Two racks raise our robot's scissor lift. Between each rack and the lift goes a short strut, which is the part wanted here: two per robot, two a year.

At the bottom it hinges on an M3 screw in the rack. At the top it hinges on a 4 mm steel rod, 83 mm away. It swings a few degrees as the lift moves. It lies flat beside the rack, where collars leave 1.9 mm for it. With the lift down, a fixed guide stands 5 mm below the lower hinge.

The drive can push with 90 N in all, and one strut may have to take the whole of it. On the left one, a screw of 2.9 mm holds the cam for a limit switch, 25 mm above the lower hinge. Use is indoors and dry.

A strut in a 1.9 mm gap has to be thin yet must not buckle. I choose stainless sheet of 1.5 mm, laser-cut, with round ends. It needs no coating where it rubs.

The width is 9 mm. The end's 4.5 mm radius just clears the guide below the lower hinge.

Buckling sideways: π² × 193,000 × (9 × 1.5³ / 12) / 83² = about 700 N, nearly eight times the 90 N push. The top rod bears on its hole with 90 / (4 × 1.5) = 15 MPa. A printed strip of this thickness would have about a hundredth of the stiffness and would buckle.

The holes are 3.2 mm for the screw and 4.3 mm for the rod, so both ends turn freely. Both strips get the 3.3 mm hole for the cam's screw. One flat shape then serves left and right.

CAD program (OpenSCAD, mm):

```openscad
// Push strip.

$fn = 96;

CLEAR = 3.3;
PIN_FREE = 4.3;
LINK = 135;
LINK_MIDDLE = 68;
LINK_ARCH = 5.5;
FOOT = [-12, 225];
FOOT_SPAN = 86;
RAKE = 6;
STRIP_FOOT = [-5.5, 323];
STRIP_THICK = 1.5;
STRIP_WIDTH = 9;
LOW_STRIKER_Z = 348;
eps = 0.01;

function toward(point, length, angle) = point + length * [cos(angle), sin(angle)];

function raked(across, up) =
    toward(toward(FOOT, FOOT_SPAN / 2 + across, -RAKE), up, 90 - RAKE);

lower = norm([LINK_MIDDLE, LINK_ARCH]);
upper = norm([LINK - LINK_MIDDLE, LINK_ARCH]);
kink = asin(LINK_ARCH / lower) + asin(LINK_ARCH / upper);

// Half the span between the pivots of a level, and its height above the foot
function level(n) =
    n == 0 ? [FOOT_SPAN / 2, 0] :
    let (below = level(n - 1), slope = acos(below[0] / lower))
    [upper * cos(slope - kink),
     below[1] + lower * sin(slope) + upper * sin(slope - kink)];

// Front pivot of a level, as [y, z]
function front_pivot(n) = let (l = level(n)) raked(-l[0], l[1]);

STRIP_LENGTH = norm(front_pivot(2) - STRIP_FOOT);
STRIP_HOLES = [[0, 3.2], [LOW_STRIKER_Z - STRIP_FOOT[1], CLEAR], [STRIP_LENGTH, PIN_FREE]];  // along it, diameter

module slot(length, width, height) {
    hull()
        for (x = [0, length])
            translate([x, 0, 0])
                cylinder(d = width, h = height);
}

difference() {
    slot(STRIP_LENGTH, STRIP_WIDTH, STRIP_THICK);
    for (hole = STRIP_HOLES)
        translate([hole[0], 0, -eps])
            cylinder(d = hole[1], h = STRIP_THICK + 2 * eps);
}
```
